The robot vacuum's dirt container lifts out upward. Datum: robot centre at floor level, y to the rear, z up.

- Inlet: a 63 x 8.5 mm slot at y = -37.2; its foam gasket's free top is at z = 18. Rests for the bin are at z = 17.
- Bay: x ±60.7, y -49.4 to 36.4 at z = 11, widening by 1° a side up to z = 46; its rear wall is open over x ±45. Above, the opening is x ±64.3 from y = -53 to 40, then x ±46 back to y = 101.
- Outlet: a 30 mm fan port at (0, 76); its gasket's free top is at z = 40.5.
- Filter: 79.6 x 57 x 10 mm, on a gasket 1.4 mm thick when squeezed, under a 0.3 mm mesh and a 3 mm snap-in frame.
- Cover: underside at z = 64.4 on a 1.4 mm gasket, with side latches at y = 16 catching upward at z = 50.
- A rubber flap with two 2.1 mm holes at (±20, -44.8) closes the inlet.

It holds 0.3 litre, 0.2 kg, below the filter's entry, under 800 Pa. The owner should see how full it is. 60,000 a year.

Clear ABS shows the dirt and takes knocks at the waste bin. One moulding with 2 mm walls, opening upward with 1° of draft, forms both the dirt tub and the filter tub behind it.

The floor at z = 17 and the filter tub's underside at 39.5 squeeze both gaskets by 1 mm as the bin drops in. A chimney carries the inlet up to z = 46, and two 2.2 mm pegs on it grip the flap's holes. The wall to the filter is cut down to z = 56, so dirt can fill 117 × 82 × 37 mm less the chimney, 330 ml, before it spills over. Above z = 46 it starts to bury the flap, so the last third needs a test.

The filter's gasket lies on a ledge at z = 42.6. A bead of 0.25 mm in each side of the tub keeps the frame down; it is shallow enough for the walls to spring off the mould's core.

A flange 3.3 mm wide carries the cover's gasket. Four short ribs under it on each side, ending at z = 50, give the latches their catch.

CAD program (CadQuery, mm):

```python
"""Dust bin."""

import math
import cadquery as cq

THIN = 2
DRAFT = 0.6
COVE_THIN = THIN / 2
ROOT = 0.8
SQUEEZED = 1.4
SLOT = (63, 8.5)
SLOT_Y = -37.2
BIN_X, BIN_Y, BIN_Z, BIN_R, BIN_FLANGE = 60.3, (-49, 36), (17, 63), 8, 3.3
TUB_X, TUB_Y, TUB_Z, DAM = 42, 97, 39.5, 56
CHIMNEY_TOP = 46
FLAP_PEGS = [(20, -44.8), (-20, -44.8)]
FILTER = (79.6, 57, 10)
FILTER_Y = 66.25
FILTER_Z = 44
MESH_T = 0.3
NUB_L = 8
NUB_H = 1.2
BEAD = 0.25
LATCH_Y = 16
LATCH_Z = 50
FAN_Y = 76
PORT_D = 30


def lean(height, angle=DRAFT):
    return height * math.tan(math.radians(angle))


FRAME_Z = FILTER_Z + FILTER[2] + MESH_T


def block(size, at, z0, z1, taper=0, r=0, grow=0):
    """A block from z0 to z1, r rounds its upright corners. It narrows on the way by the draft angle; a negative angle widens it."""
    if taper < 0:  # drawn from the wide end
        return block(size, at, z1, z0, -taper, r, grow + lean(abs(z1 - z0), -taper))
    plan = cq.Sketch().rect(size[0] + 2 * grow, size[1] + 2 * grow)
    if r:
        plan = plan.vertices().fillet(r + grow)
    return cq.Workplane("XY", origin=(at[0], at[1], z0)).placeSketch(plan).extrude(z1 - z0, taper=taper)


def eased(solid, radius):
    """The solid with its bottom edges rounded; as a cutter it leaves a round inside corner."""
    return solid.faces("<Z").edges().fillet(radius)


def tub_block(grow, z0, z1, taper=0):
    return block((2 * BIN_X, BIN_Y[1] - BIN_Y[0]), (0, sum(BIN_Y) / 2), z0, z1, taper, BIN_R, grow)


def back_block(grow, z0, z1, taper=0):
    """The filter tub, which reaches 10 into the dust tub."""
    y0 = BIN_Y[1] - 10
    return block((2 * TUB_X, TUB_Y - y0), (0, (y0 + TUB_Y) / 2), z0, z1, taper, BIN_R, grow)


def filter_block(grow, z0, z1, taper=0):
    return block(FILTER[:2], (0, FILTER_Y), z0, z1, taper, BIN_R - THIN, grow)


(low, top), ledge = BIN_Z, FILTER_Z - SQUEEZED

# The dust tub with the filter tub behind it
tub = eased(tub_block(0, low, top, -1), COVE_THIN + THIN)
tub = tub.union(eased(back_block(0, TUB_Z, top, -1), THIN))
tub = tub.edges(
    cq.selectors.BoxSelector((-TUB_X - 1, BIN_Y[1] + 0.2, TUB_Z - 0.5), (TUB_X + 1, BIN_Y[1] + 1, top - 0.1))
).fillet(COVE_THIN)

flange_x, flange_y = TUB_X + BIN_FLANGE, BIN_Y[1] + BIN_FLANGE
flange = tub_block(BIN_FLANGE, top - THIN, top).union(back_block(BIN_FLANGE, top - THIN, top))
flange = flange.edges(
    cq.selectors.BoxSelector((-flange_x - 0.5, flange_y - 0.5, top - THIN - 1), (flange_x + 0.5, flange_y + 0.5, top + 1))
).fillet(1)
tub = tub.union(flange)
underside = tub.faces("|Z").filter(lambda f: abs(f.Center().z - (top - THIN)) < 0.001).val()
tub = tub.newObject(underside.innerWires()[0].Edges()).fillet(COVE_THIN)

# the latches catch under these
ribs = (
    cq.Workplane("XY", origin=(0, 0, top - THIN))
    .pushPoints([(s * (BIN_X + BIN_FLANGE / 2), LATCH_Y + 3.6 * (k - 1.5)) for s in (-1, 1) for k in range(4)])
    .rect(BIN_FLANGE, 1.6)
    .extrude(LATCH_Z - (top - THIN), taper=DRAFT)
)
tub = tub.union(ribs)

tub = tub.cut(eased(tub_block(-THIN, low + THIN, top, -1), COVE_THIN))
# the filter's gasket lies on this ledge
tub = tub.cut(eased(filter_block(0.2, ledge, top, -1), ROOT))
tub = tub.cut(eased(filter_block(-3.2, TUB_Z + THIN, FILTER_Z), ROOT))
# air passes over the dam
tub = tub.cut(block((2 * (TUB_X - 1.8), 15), (0, BIN_Y[1] + 2.5), DAM, top, -1))
tub = tub.cut(cq.Workplane("XY", origin=(0, FAN_Y, TUB_Z)).circle(PORT_D / 2).extrude(THIN))


def wall(z):
    return FILTER[0] / 2 + 0.2 + lean(z - ledge, 1)


catch = FRAME_Z + NUB_H
bead = (
    cq.Workplane("XZ", origin=(0, FILTER_Y, 0))
    .polyline([
        (wall(catch) + 0.5, catch - 0.5),
        (wall(catch + 0.3) - BEAD, catch + 0.3),
        (wall(catch + 0.8) - BEAD, catch + 0.8),
        (wall(catch) + 0.5, catch + 3.5),
    ])
    .close()
    .extrude(NUB_L, both=True)
)
tub = tub.union(bead).union(bead.mirror("YZ"))

# The chimney stands over the suction slot, and carries the flap
tub = tub.union(block(SLOT, (0, SLOT_Y), low + 1, CHIMNEY_TOP, DRAFT, r=4, grow=THIN))
foot_x, foot_y = SLOT[0] / 2 + THIN + 0.5, SLOT[1] / 2 + THIN + 0.5
tub = tub.edges(
    cq.selectors.BoxSelector(
        (-foot_x, SLOT_Y - foot_y, low + THIN - 0.1), (foot_x, SLOT_Y + foot_y, low + THIN + 0.1)
    )
).fillet(COVE_THIN)

peg = (
    cq.Workplane("XZ")
    .polyline([
        (0, CHIMNEY_TOP),
        (1.1, CHIMNEY_TOP),
        (1.1, CHIMNEY_TOP + 2.6),
        (0.7, CHIMNEY_TOP + 3.2),
        (0, CHIMNEY_TOP + 3.2),
    ])
    .close()
    .revolve(360, (0, 0, 0), (0, 1, 0))
)
y0, y1 = BIN_Y[0] + 1, SLOT_Y - 5
for x, y in FLAP_PEGS:
    tub = tub.union(block((3.8, y1 - y0), (x, (y0 + y1) / 2), CHIMNEY_TOP, low + 1.5, -DRAFT))
    tub = tub.union(peg.translate((x, y, 0)))
tub = tub.cut(block(SLOT, (0, SLOT_Y), low, CHIMNEY_TOP, DRAFT, r=4))

result = tub
```
